- Retains the hinge pin on the outside of a prosthetic hand's wrist joint, and covers its end.
- Datum: the outer face of the palm shell's ear, which swings by 30° beside this piece and must not be clamped.
- The pin stands out of the ear on its axis: a neck 5.8 mm across its rounded corners, then two square-backed barbs, 6.7 mm across, from 5.7 to 7.3 mm out. The barbs can spring together by 1.2 mm.
- Clothing slides over it, so it mustn't snag; no more than 9 mm may stand out from the ear.
- Pressed on by hand, at any angle. No working load along the pin, but it must survive knocks.
- 100 a year.

A cap that is round inside and out can be pressed on without lining anything up. I make it 16 mm across and 8.4 mm high, domed to a 10 mm flat so that sleeves slide over it. It sits 0.3 mm off the ear.

The bore is 6.0 mm for 5.2 mm of depth: 0.2 mm over the pin's neck, and 0.7 mm under the barbs' 6.7 mm, so each barb catches by 0.35 mm. The barbs open into a 7.9 mm counterbore, 2.2 mm deep, whose floor is the ledge. They have 0.2 mm of end play there, and the pin's end finishes 0.4 mm under the roof.

The height comes from covering the pin's end. In a cap 7 mm high the counterbore would run out through the top and leave a 7.9 mm hole round it; at 8.4 mm there is a closed 1 mm roof over it. With the cap pushed in against the ear, the pin's end comes 7.3 mm up into it, and so clears the roof by 0.1 mm; with the end play drawn out, the cap reaches 0.3 + 0.2 + 8.4 = 8.9 mm from the ear, inside the 9 mm allowed. The barbs are out of reach, so the cap must be cut off to free the pin.

It is printed solid in PLA on its flat inner face, and the roof bridges the 7.9 mm counterbore without support. Printed holes vary by more than this catch can spare, so the bore is then drilled to size. Under the closed roof the drill needs a depth stop: with a 118° point, 1.8 mm long, it has cut the whole bore when its tip is 5.2 + 1.8 = 7.0 mm in, 0.4 mm short of the roof. A 0.4 mm chamfer leads the barbs in.

The model, in CadQuery:

```python
"""Wrist cap. Round inside and out, so that it latches however it is turned.

Z is the pin's axis and points away from the ear; z = 0 is the cap's inner face, 0.3 mm off the ear.
"""

import cadquery as cq

WRIST_PIN_D = 6.5
BARB_LONG = 1.6
BARB_ROOM = 1.4  # a barb's counterbore is so much wider than its pin
END_PLAY = 0.2
CAP_D, CAP_HIGH = 16, 8.4
CAP_BORE = 6  # its ledge runs all round
CAP_ROOF = 1  # closed over the pin's end
CAP_PUSH = 0.4  # more depth for the barbs: the cap can be pushed in against the ear, and the pin's end still clears the roof
COUNTERBORE = BARB_LONG + END_PLAY
NECK = CAP_HIGH - CAP_ROOF - CAP_PUSH - COUNTERBORE  # length of a seat's narrow end; the barbs spring through it, and pass the running bores freely


def pin_seat():
    """What a snap pin needs cut away: neck, and the counterbore whose floor is the ledge."""
    return (
        cq.Workplane("XY")
        .circle(CAP_BORE / 2)
        .extrude(NECK)
        .faces(">Z")
        .workplane()
        .circle((WRIST_PIN_D + BARB_ROOM) / 2)
        .extrude(COUNTERBORE + CAP_PUSH)
    )


cap = (
    cq.Workplane("XZ")
    .moveTo(0, 0)
    .lineTo(CAP_D / 2, 0)
    .lineTo(CAP_D / 2, 1)
    .tangentArcPoint((5, CAP_HIGH), relative=False)
    .lineTo(0, CAP_HIGH)
    .close()
    .revolve(360, (0, 0), (0, 1))
    .cut(pin_seat())
    .faces("<Z")
    .edges()
    .chamfer(0.4)
)

result = cap
```
